This is the plain wall of a small bench case that holds hand controls. Sizes run from the lower left corner of its outer face, seen from outside.

- Below: the base plate. An M2.5 screw rises 4 mm from it, 40 mm to the right and 2.25 mm behind the outer face.
- Above: the top plate, 55.5 mm up. An M2 screw comes down 3.5 mm, 16 mm to the right and 2.4 mm behind the face.
- Left: the wall covers its neighbour's edge and ends flush with it. That edge has an M2 thread, 4.5 mm deep, at 2.4 mm right and 15 mm up.
- Right: the neighbour's inner face is at 51.5 mm. Its M2 screw enters 3.5 mm, 15 mm up and 2.4 mm behind the face.
- A hose passes 6.5 mm behind the outer face.
- Hands push the case with up to 20 N. Nothing may stand proud outside.
- 200 a year.

The neighbours fix the outline at 51.5 x 55.5 mm, so the real choice is the thickness. Three screws enter the wall's edges. At 4.5 mm, the M2.5 thread from the base sits in the middle with 1 mm of metal on each side. The hose behind still has 2 mm.

The wall is milled from 6061-T6 aluminium plate and anodised black. It is light, takes small threads, and needs no tooling at this number.

The edge threads are blind: 4.5 mm deep for the M2 screws, which enter 3.5 mm, and 5 mm for the M2.5 screw, which enters 4 mm. So no screw bottoms before it clamps.

The left side has a 2.2 mm hole with a 3.5 mm countersink, so that the head lies flush. An M2 x 8 screw leaves 3.5 mm for the neighbour's thread. The countersink stays 0.65 mm inside the plate's edge.

The part in CadQuery (millimetres):

```python
"""Side plate. Its outer face is z = 0, and y is up; that face's lower left corner is at x = -28, y = -33.5."""

from math import radians, tan
import cadquery as cq

NX = (-1, 0, 0)
PY = (0, 1, 0)
NY = (0, -1, 0)
PITCH = {2: 0.4, 2.5: 0.45}  # ISO metric coarse
CLEARANCE = {2: 2.2}
FLAT_HEAD = {2: 3.5}  # JCIS 10-70 countersunk heads
DRILL_POINT = 140


def point_length(d, angle=DRILL_POINT):
    return d / 2 / tan(radians(angle / 2))


def tapped(at, into, d, depth):
    """A tapped hole that starts at a point, runs into the piece and ends in the drill's point."""
    core = d - PITCH[d]
    drilled = depth + 1.6 * PITCH[d]  # Depth of the drill's full diameter.
    return (
        cq.Workplane(cq.Plane(origin=at, xDir=into, normal=(0, 0, 1)))
        .polyline([
            (0, 0),
            (0, d / 2),
            (depth, d / 2),
            (depth, core / 2),
            (drilled, core / 2),
            (drilled + point_length(core), 0),
        ])
        .close()
        .revolve(360, (0, 0, 0), (1, 0, 0))
    )


CASE_W, CASE_H, WALL = 56, 60, 4.5
HALF = CASE_W / 2
AXIS_H = 33.5  # of the origin, above the wall's lower edge
CASE_SCREW_AT, CASE_SCREW_IN, CORNER_SCREW_H = 12, 2.4, 15
WALL_X, WALL_Y = (-HALF, HALF - WALL), (-AXIS_H, CASE_H - WALL - AXIS_H)
CORNER_SCREW_HOLE = (CASE_SCREW_IN - HALF, CORNER_SCREW_H - AXIS_H, 0)
WALL_HOLES = [
    tapped((WALL_X[1], CORNER_SCREW_H - AXIS_H, -CASE_SCREW_IN), NX, 2, 4.5),
    tapped((-CASE_SCREW_AT, WALL_Y[1], -CASE_SCREW_IN), NY, 2, 4.5),
    tapped((CASE_SCREW_AT, WALL_Y[0], -WALL / 2), PY, 2.5, 5),  # from the base
]

part = (
    cq.Workplane("XY", origin=(WALL_X[0], WALL_Y[0], -WALL))
    .box(WALL_X[1] - WALL_X[0], WALL_Y[1] - WALL_Y[0], WALL, centered=False)
    .faces(">Z")
    .workplane(origin=CORNER_SCREW_HOLE)
    .cskHole(CLEARANCE[2], FLAT_HEAD[2], 90)
)
for hole in WALL_HOLES:
    part = part.cut(hole)

result = part
```
